This ring latches into a plunge router's base and guides it along a template; 20,000 are needed a year, at a low price. Measured from the spindle axis and the sole, it sits in a conical seat 85 mm across and 2 mm deep that supports only its rim, and two opposite openings, 17 mm deep, each take a tongue 10 mm wide and 2 mm thick with its outer face at 41 mm, where a catch pulling 30 N needs a 5 x 6 mm opening (6 mm along the axis) centred 9.5 mm behind the sole. Its guide must measure 30 mm, +0/-0.1, right up to the sole for square-edged templates at least 9 mm thick, pass 25 mm cutters with 0.75 mm to spare all round, leave 800 mm² open for chips, and take 150 N sideways or 200 N along the axis on one side of its end, in dusty, damp workshops.

The seat fixes a 2 mm disc and the template a 30 mm collar, so I press both from one piece of DC01 steel and avoid a joint only 2 mm long. The collar is drawn, flanged and turned, then the ring is zinc plated. It stands 8 mm high, 1 mm short of the thinnest template, and its 27 mm bore clears the cutter by 1 mm a side.

A 0.4 mm root radius would hold off a square template edge, so it lies in a dish 0.35 mm deep. Four slots 8 mm wide open 983 mm² and leave webs about 11 mm wide, in line with the tabs and midway between them. The 200 N load puts roughly 186 N/mm² in a web, above soft DC01's lowest yield of 140, so the ring is not annealed and needs a load test.

Each tab has a through window with 2.5 mm of metal beyond it for the catch to pull on. Round-floored notches beside the bends keep them from tearing into the disc.

CAD program (build123d, mm):

```python
"""Guide ring. The face toward the work lies at z = 0, the collar above it, the tabs below."""

from math import radians, tan
from build123d import *

SHEET = 2
DISC_D = 85
ACROSS_FLATS = 78
FLAT_BLEND_R = 5
CORNER_R = 1
ROLL_OVER = 0.5  # punching and tumbling round the cut edges on the face that slides on the template
COLLAR_D = 30
BORE_D = 27
COLLAR_H = 8
LIP_CHAMFER = 0.2
BORE_CHAMFER = 0.3
ROOT_R = 0.4
ENTRY_R = 2.5  # the bore's entry on the back, coined to leave 1.4 of cold-worked metal at the root
LAND_D = 38  # smooth ring, turned with the collar
LAND_SLOPE = 5  # dished, to sink the root's radius clear of a sharp template edge
SLOT_COUNT = 4
SLOT_CIRCLE_D = 56
SLOT_W = 8
SLOT_ARC = 50  # between the centres of the ends
SLOT_TO_TAB = 45
TAB_W = 10
TAB_H = 15
OVER_TABS = 82
BEND_R = 1
TIP_R = 2
WINDOW_W = 5
WINDOW_H = 6
WINDOW_TO_TIP = 2.5
NOTCH_R = 1.5
NOTCH_DEPTH = 3.5
NOTCH_FLARE = 15
LAND_DEPTH = (LAND_D - COLLAR_D) / 2 * tan(radians(LAND_SLOPE))
BEND_Y = OVER_TABS / 2 - SHEET - BEND_R
WINDOW_Z = WINDOW_TO_TIP + WINDOW_H / 2 - TAB_H


def disc_outline():
    """The disc with two flats, and a relief notch on each side of each tab's root."""
    flat, side = ACROSS_FLATS / 2, TAB_W / 2
    floor = flat - NOTCH_DEPTH
    floor_w = NOTCH_R * (1 + tan(radians(45 - NOTCH_FLARE / 2)))
    mouth_w = floor_w + NOTCH_DEPTH * tan(radians(NOTCH_FLARE))
    with BuildSketch() as notches:
        with BuildLine():
            end = CenterArc((side + NOTCH_R, floor + NOTCH_R), NOTCH_R, 180, 180 - NOTCH_FLARE)
            Polyline(end @ 1, (side + mouth_w, flat), (0, flat), (0, BEND_Y), (side, BEND_Y), end @ 0)
        make_face()
        mirror(about=Plane.YZ)
        mirror(about=Plane.XZ)
    with BuildSketch() as disc:
        Circle(DISC_D / 2)
        Rectangle(2 * DISC_D, ACROSS_FLATS, mode=Mode.INTERSECT)
        fillet(disc.vertices().filter_by(lambda v: abs(v.Y) > floor), FLAT_BLEND_R)
        add(notches.sketch, mode=Mode.SUBTRACT)
        rows = disc.vertices().filter_by_position(Axis.X, -TAB_W, TAB_W).group_by(Axis.Y)
        fillet(rows[0] + rows[-1], CORNER_R)
    return disc.sketch


def slots():
    with BuildLine() as middle:
        CenterArc((0, 0), SLOT_CIRCLE_D / 2, SLOT_TO_TAB - SLOT_ARC / 2, SLOT_ARC)
    with BuildSketch() as pattern:
        with PolarLocations(0, SLOT_COUNT):
            SlotArc(middle.edge(), SLOT_W)
    return pattern.sketch


def latch_tab():
    """The tab on +y, bent away from the collar."""
    outer_r = BEND_R + SHEET
    with BuildPart() as tab:
        with BuildSketch(Plane.YZ):
            with Locations((BEND_Y, -outer_r)):
                Circle(outer_r)
                Circle(BEND_R, mode=Mode.SUBTRACT)
                Rectangle(outer_r, outer_r, align=Align.MIN, mode=Mode.INTERSECT)
            with Locations((OVER_TABS / 2, -outer_r)):
                Rectangle(SHEET, TAB_H - outer_r, align=Align.MAX)
        extrude(amount=TAB_W / 2, both=True)
        fillet(tab.edges().filter_by(Axis.Y).group_by(Axis.Z)[0], TIP_R)
        with BuildSketch(Plane.XZ.offset(-OVER_TABS / 2)):
            with Locations((0, WINDOW_Z)):
                Rectangle(WINDOW_W, WINDOW_H)
        extrude(amount=SHEET, mode=Mode.SUBTRACT)
    return tab.part


def collar_section():
    """Half section of the collar and its dished land."""
    bore, outside, land = BORE_D / 2, COLLAR_D / 2, LAND_D / 2
    entry, root, lip, mouth = (bore, -SHEET), (outside, -LAND_DEPTH), (outside, COLLAR_H), (bore, COLLAR_H)
    with BuildSketch(Plane.XZ) as half:
        Polygon(entry, (land, -SHEET), (land, 0), root, lip, mouth, align=None)
        fillet(half.vertices().sort_by_distance(entry)[0], ENTRY_R)
        fillet(half.vertices().sort_by_distance(root)[0], ROOT_R)
        chamfer(half.vertices().sort_by_distance(lip)[0], LIP_CHAMFER)
        chamfer(half.vertices().sort_by_distance(mouth)[0], BORE_CHAMFER)
    return half.sketch


with BuildPart() as ring:
    with BuildSketch():
        add(disc_outline())
        add(slots(), mode=Mode.SUBTRACT)
    extrude(amount=-SHEET)
    tab = latch_tab()
    with PolarLocations(0, 2):
        add(tab)
    face = ring.faces().sort_by(Axis.Z)[-1]
    fillet(face.edges().filter_by(GeomType.CIRCLE), ROLL_OVER)
    Hole(LAND_D / 2)
    revolve(collar_section(), Axis.Z)

result = ring.part
```
